An energy chain brings a hose and a cable to a moving side rail, and this part holds the chain's moving end. The rail is a steel tube 100 mm wide with a flat top. The chain is 50 mm wide, and its end bracket hangs beside the rail, with its upper face level with the rail's top. It has two M6 threads, 6 mm deep, 40 and 72 mm out from the rail's outer wall, on the chain's centre line, which lies 25 mm from the rail's end. Chain and lines weigh about 2 kg, and their upper run stands out freely for about a metre. Make 20 a year.

Since the bracket's face is level with the rail's top, a straight flat bar laid on the rail meets it without a bend. A piece of 50 x 10 bar in S235, 155 long, is sawn, drilled and welded on.

Seventy millimetres lie on the rail and 85 stand out, which covers both screws with 13 mm beyond the outer one. The bar is as wide as the chain, so it ends flush with the rail.

The thickness suits the shallow threads: an M6 x 16 screw passes 10 mm of bar and enters by 6. The holes are 6.6 across. If the full 20 N acted half a metre out, the bar would see about 10 N m on 833 mm³, or 12 MPa.

CAD program (CadQuery, mm):

```python
"""Upper shelf. The rail's outer wall is at x = 760, and the bar stands out toward +x; y = 0 is the chain's centre line, with the rail's end at y = -25, and the rail's top is at z = -5."""

import cadquery as cq

CLEAR = {4: 4.5, 5: 5.5, 6: 6.6, 8: 9, 10: 11, 12: 13.5, 16: 17.5, 20: 22}
LIGHT = 10
ARM_IN = 760
RAIL = (100, 200, 8)
RAIL_IN = ARM_IN - RAIL[0]
DRAG_W = 50
DRAG_END_HOLES = (-70, -38)
DRAG_MOVING_X = 870


def block(x0, x1, y0, y1, z0, z1):
    return cq.Workplane("XY", origin=((x0 + x1) / 2, (y0 + y1) / 2, (z0 + z1) / 2)).box(x1 - x0, y1 - y0, z1 - z0)


shelf = (
    block(RAIL_IN + 30, DRAG_MOVING_X - 25, -DRAG_W / 2, DRAG_W / 2, -LIGHT / 2, LIGHT / 2)
    .faces(">Z")
    .workplane(origin=(0, 0, LIGHT / 2))
    .pushPoints([(DRAG_MOVING_X + u, 0) for u in DRAG_END_HOLES])
    .hole(CLEAR[6])
)

result = shelf
```
